Eight air and vacuum lines change from 4 mm hose to 2 mm tube on top of a test box. This part holds the eight unions level above the lid, with hoses arriving from behind and tubes leaving in front.

Each union has an M5 stud 10.5 mm long. Its body on one side and its nut on the other are both hexagons 8 mm across flats, and the nut is 4.7 mm thick.

The lid is 5 mm acrylic with two slots of 12.5 x 5.5 mm, centred 16 mm either side of the part's middle.

- Pushing a hose home may take 40 N, square to the part.
- Each nut must be reachable with a spanner.
- Dry indoor use; ten needed a year.

A flat plate standing on edge does this job. I cut it from 5 mm acrylic by laser, so it can be cemented to the lid, and drill the eight 5.3 mm holes. Sheet and nut together take 9.7 mm of the 10.5 mm stud, so a thicker sheet would soon leave the nut short of thread.

The unions stand in two rows of four at 12 mm pitch. A nut is 9.2 mm over its corners, so neighbours clear each other by 2.8 mm, and a socket spanner up to 14 mm outside fits over each. The lower row is 9 mm above the lid, which leaves 4.4 mm under the corners. The plate comes out at 56 x 30 mm, with rounded top corners.

Two tabs, 12 mm wide, pass through the lid. A 40 N push on the upper row, 21 mm up, bends them with 840 N mm. Over their 100 mm³ that is 8.4 MPa, far below what acrylic bears.

The model, in OpenSCAD:

```openscad
// Port strip. Carries the eight reducers from 4 mm hose to 2 mm tube.
//
// Drawn lying flat: y is the height above the lid's top face, and z points to the front, where the tubes leave.

$fn = 96;

sheet = 5;
corner_r = 3;
strip_length = 56;
strip_h = 30;
strip_tabs = [-16, 16];
strip_tab_w = 12;
reducer_pitch = 12;
reducer_z = 9;
m5_clear = 5.3;
reducer_at = [for (row = [1, 0], k = [1, 2, 3, 0]) [(k - 1.5) * reducer_pitch, reducer_z + row * reducer_pitch]]; // upper row first; the vacuum line is last in each row, at x = -18

eps = 0.01;

module strip_outline() {
    hull() {
        translate([-strip_length / 2, 0])
            square([strip_length, strip_h - corner_r]);
        for (side = [-1, 1])
            translate([side * (strip_length / 2 - corner_r), strip_h - corner_r])
                circle(r = corner_r);
    }
    for (x = strip_tabs)
        translate([x, 0])
            square([strip_tab_w, 2 * sheet], center = true);
}

difference() {
    linear_extrude(height = sheet)
        strip_outline();
    for (at = reducer_at)
        translate([at[0], at[1], -eps])
            cylinder(d = m5_clear, h = sheet + 2 * eps);
}
```
